A robot's arm turns on a shaft that comes out of the torso's side. This part houses the shaft's bearings, and is the round shoulder that visitors see. Distances count outward from the torso's skin.

- Two bearings, 25 × 37 × 7 mm, with outer end faces at −12 and +28 mm.
- Torso wall: 60.2 mm hole on the axis; four M4 clinch nuts on a 146 mm circle at 0°, 90°, 180° and 270°.
- Three stays carry the motor inside the torso. Their 6 mm ends, tapped M4, stand 2.5 mm out of the skin on a 124 mm circle, at 10°, 130° and 250°. This part locates them.
- A 112 mm hub turns with its face at +29 mm.
- Load: 6.5 N m of tipping from the outstretched arm.
- Inside the torso the motor turns the shaft through a spur gear of 60 mm pitch diameter with 20° teeth, its middle at −20 mm. At stall it gives the shaft 13 N m.
- Damp air; low weight wanted.
- 20 a year.

The tipping load is small once it is spread over the bearings: with centres 33 mm apart, 6.5 / 0.033 = 197 N on each. The gear pushes harder: at stall 13 / 0.030 / cos 20° = 461 N, and as it sits 11.5 mm inward of the inner bearing's centre, that bearing takes 461 × 44.5 / 33 = 622 N. If both loads act the same way, it carries 819 N. On a 37 × 7 mm seat that is 3.2 MPa, far below the 40 MPa or so at which ABS yields, so ABS will do, and it gives the visible surface without paint.

I turn it, 168 mm across and 28 mm thick, with a 5 mm round on the front edge. A 60 mm spigot behind goes through the torso wall, centres the disc and carries the inner bearing. The seats are 0.08 mm under size for a press fit, with a 33 mm bore between them.

All seven screw heads lie in counterbores 5 mm deep, 1 mm below the face. Three 6 mm seats in the back, 3 mm deep, locate the stays. Nine blind pockets of 25 mm, milled flat 21 mm deep from behind, take out about 100 g and leave the front closed; a twist drill's point, 7.5 mm long, would break through the 7 mm that remain.

The model, in CadQuery:

```python
"""Shoulder disc."""

import cadquery as cq

PLASTIC_PRESS = 0.08
LEAD_IN = 0.5
CLEAR = {2: 2.4, 2.5: 2.9, 3: 3.4, 4: 4.5, 5: 5.5, 6: 6.6}
B6805_OUTSIDE, B6805_WIDTH = 37, 7
TORSO_W = 300
TORSO_Y = TORSO_W / 2
DISC_D, DISC_T, DISC_EDGE, DISC_PCD, DISC_SEAT = 168, 28, 5, 146, 23
SPIGOT_D, SPIGOT_END, DISC_POCKET, POCKET_PCD = 60, 138, (25, 21), 90
STAY_PCD = 124
STAY_ANGLE = 10
STAY_SPIGOT = 6
STAY_IN_DISC = 3

SPIGOT_Z = SPIGOT_END - TORSO_Y
SEAT_R = (B6805_OUTSIDE - PLASTIC_PRESS) / 2
SHOULDER_R = (B6805_OUTSIDE - 4) / 2
LOWER_SEAT, UPPER_SEAT = SPIGOT_Z + B6805_WIDTH, DISC_T - B6805_WIDTH

disc = cq.Workplane("XY").circle(DISC_D / 2).extrude(DISC_T).faces(">Z").edges().fillet(DISC_EDGE)
spigot = cq.Workplane("XY").circle(SPIGOT_D / 2).extrude(SPIGOT_Z).faces("<Z").edges().chamfer(LEAD_IN)

# A bearing seat at each end, with a shoulder between them
bearing_bore = (
    cq.Workplane("XZ")
    .polyline([
        (0, SPIGOT_Z),
        (SEAT_R + LEAD_IN, SPIGOT_Z),
        (SEAT_R, SPIGOT_Z + LEAD_IN),
        (SEAT_R, LOWER_SEAT),
        (SHOULDER_R + LEAD_IN, LOWER_SEAT),
        (SHOULDER_R, LOWER_SEAT + LEAD_IN),
        (SHOULDER_R, UPPER_SEAT - LEAD_IN),
        (SHOULDER_R + LEAD_IN, UPPER_SEAT),
        (SEAT_R, UPPER_SEAT),
        (SEAT_R, DISC_T - LEAD_IN),
        (SEAT_R + LEAD_IN, DISC_T),
        (0, DISC_T),
    ])
    .close()
    .revolve(360, (0, 0), (0, 1))
)

bottom = cq.Workplane("XY")
top = cq.Workplane("XY", origin=(0, 0, DISC_T))

result = (
    disc.union(spigot)
    .cut(bearing_bore)
    # Disc screws and stays, with their heads sunk in the face
    .copyWorkplane(top)
    .polarArray(DISC_PCD / 2, 0, 360, 4)
    .cboreHole(CLEAR[4], 8, DISC_T - DISC_SEAT)
    .copyWorkplane(top)
    .polarArray(STAY_PCD / 2, STAY_ANGLE, 360, 3)
    .cboreHole(CLEAR[4], 8, DISC_T - DISC_SEAT)
    # Stay spigots
    .copyWorkplane(bottom)
    .polarArray(STAY_PCD / 2, STAY_ANGLE, 360, 3)
    .circle(STAY_SPIGOT / 2)
    .cutBlind(STAY_IN_DISC)
    # Pockets
    .copyWorkplane(bottom)
    .polarArray(POCKET_PCD / 2, STAY_ANGLE + 20, 360, 9)
    .circle(DISC_POCKET[0] / 2)
    .cutBlind(DISC_POCKET[1])
)
```
